The push handle of a medical cart bolts to the rear flanges of two folded steel frame sides, 2 mm thick. I need the piece behind each flange that keeps the handle's load from bending it.

Datum is the inside corner between the web's outer face and the flange's inner face; the bend there has a 2.5 mm inside radius. One M8 screw per side comes through the flange 14 mm out from the web, with its head on your piece. Staff lean on the handle with 250 N, so each side sees 125 N down, 101 mm behind the flange: 12.7 N m. You may drill the web. The web is whole for 33 mm forward of the flange, where a window begins; keep your piece on that strip. The screw and its key come in from the front, where the way is open. Free room is 50 mm out from the web, and 50 mm above and below the screw. Dry indoor use; 600 a year.

A 2 mm flange can't take 12.7 N m from one screw, but the web can, edge on. So I fill the corner with a solid block that passes the moment from the screw into the web.

Aluminium bar of 20 × 30 mm, sawn to 56 mm, needs drilling, tapping and a rounding cut along its edges, since stock bar comes nearly sharp. The long corners are rounded 3 mm, which clears the 2.5 mm bend and lets the block seat on both faces. The M8 screw passes through a 9 mm hole, 14 mm from the web face, and its head bears on 20 mm of solid metal.

Two M6 threads, 14 mm deep, open toward the web. They stand 40 mm apart, 20 mm above and below the M8 hole, so the moment becomes 12.7 / 0.04 = 320 N across each screw. That spacing sets the length, with 8 mm left beyond each thread's centre.

The part in CadQuery (millimetres):

```python
"""Handle backing. Leads the handle's moment past the thin flange into the web.

The origin is the block's middle, with z up: the flange lies against x = 10, the web against y = -15, and the M8 screw at z = 0.
"""

import cadquery as cq

CLEAR = {3: 3.4, 4: 4.5, 5: 5.5, 6: 6.6, 8: 9}  # clearance holes, ISO 273 medium
SHEET = 2
WEB_Y = 100
BOLT_Y = 116
BACKING, BACKING_PITCH, BACKING_TAP = (20, 30, 56), 40, 14  # behind the handle, in the corner of a frame side


def both(points):
    """Points on both sides of y = 0."""
    return [(x, s * y) for s in (-1, 1) for x, y in points]


BACKING_TAPS = both([(0, BACKING_PITCH / 2)])
BACKING_BOLT = BOLT_Y - WEB_Y - SHEET - BACKING[1] / 2

block = (
    cq.Workplane("XY")
    .box(*BACKING)
    .edges("|Z")
    .fillet(3)
    .faces(">X")
    .workplane(origin=(0, 0, 0))
    .pushPoints([(BACKING_BOLT, 0)])
    .hole(CLEAR[8])
    .faces("<Y")
    .workplane(origin=(0, 0, 0))
    .pushPoints(BACKING_TAPS)
    .hole(6, BACKING_TAP)
)

result = block
```
